- Pivot bearing for a light sensing arm on a cleaning robot; a ramp at the end of the row tips the arm.
- Two bushes are used per arm, one from each side, and there are two arms.
- Datum: the pivot's axis and the arm's side faces.
- Arm: stainless sheet 3 mm thick, with a reamed 9 mm hole.
- Pivot: a shoulder screw 6 mm in diameter, with 12 mm between its head and the wall it is screwed to. The screw's head is 10 mm across.
- The arm must stay midway between head and wall and swing freely through 12 degrees.
- Load: a few newtons from a spring.
- No lubrication, fine dust, -20 to 60 C.
- 1,200 a year.

Dry running in dust under a few newtons suits acetal: it needs no oil, which would hold the dust, and it takes up little moisture, so the bore keeps its size. At 1,200 a year the bush is turned, drilled and parted from rod, with no mould to pay for.

A 3 mm sheet is too narrow to guide an arm on its own. Each bush therefore has a flange 13 mm across and 4.4 mm thick. Two flanges and the sheet add up to 11.8 mm, which centres the arm in the 12 mm space with 0.2 mm of end play.

The spigot is 9.05 mm across, a light press in the 9 mm hole, with a 0.3 mm chamfer to start it. It is 1.4 mm long, so two spigots do not meet inside the sheet and both flanges seat. The bore is 6.1 mm, for 0.1 mm of running play on the screw before pressing. The press closes the bore inside the spigot by about 0.05 mm, so about 0.05 mm of play is left there, and about 0.03 mm at 60 C: the arm still swings freely.

The part in OpenSCAD (millimetres):

```openscad
// Arm bush. One from each side: their flanges keep the arm between the screw's head and the plate.

$fn = 96;

STRAP = 3;
SHOULDER = 6;
SHOULDER_L = 12;
END_PLAY = 0.2;
BUSH_D = 9;
BUSH_FLANGE = 13;
BUSH_SPIGOT = 1.4;
BUSH_TIGHT = 0.05;
RUN_PLAY = 0.1;

module bush_profile() {
    bore = (SHOULDER + RUN_PLAY) / 2;
    r = (BUSH_D + BUSH_TIGHT) / 2;
    flange = BUSH_FLANGE / 2;
    z0 = -BUSH_SPIGOT;
    z1 = (SHOULDER_L - END_PLAY - STRAP) / 2;
    polygon([
        [bore, z0], [r - 0.3, z0], [r, z0 + 0.3], [r, 0],
        [flange, 0], [flange, z1], [bore, z1]
    ]);
}

module bush() {
    rotate_extrude() bush_profile();
}

bush();
```
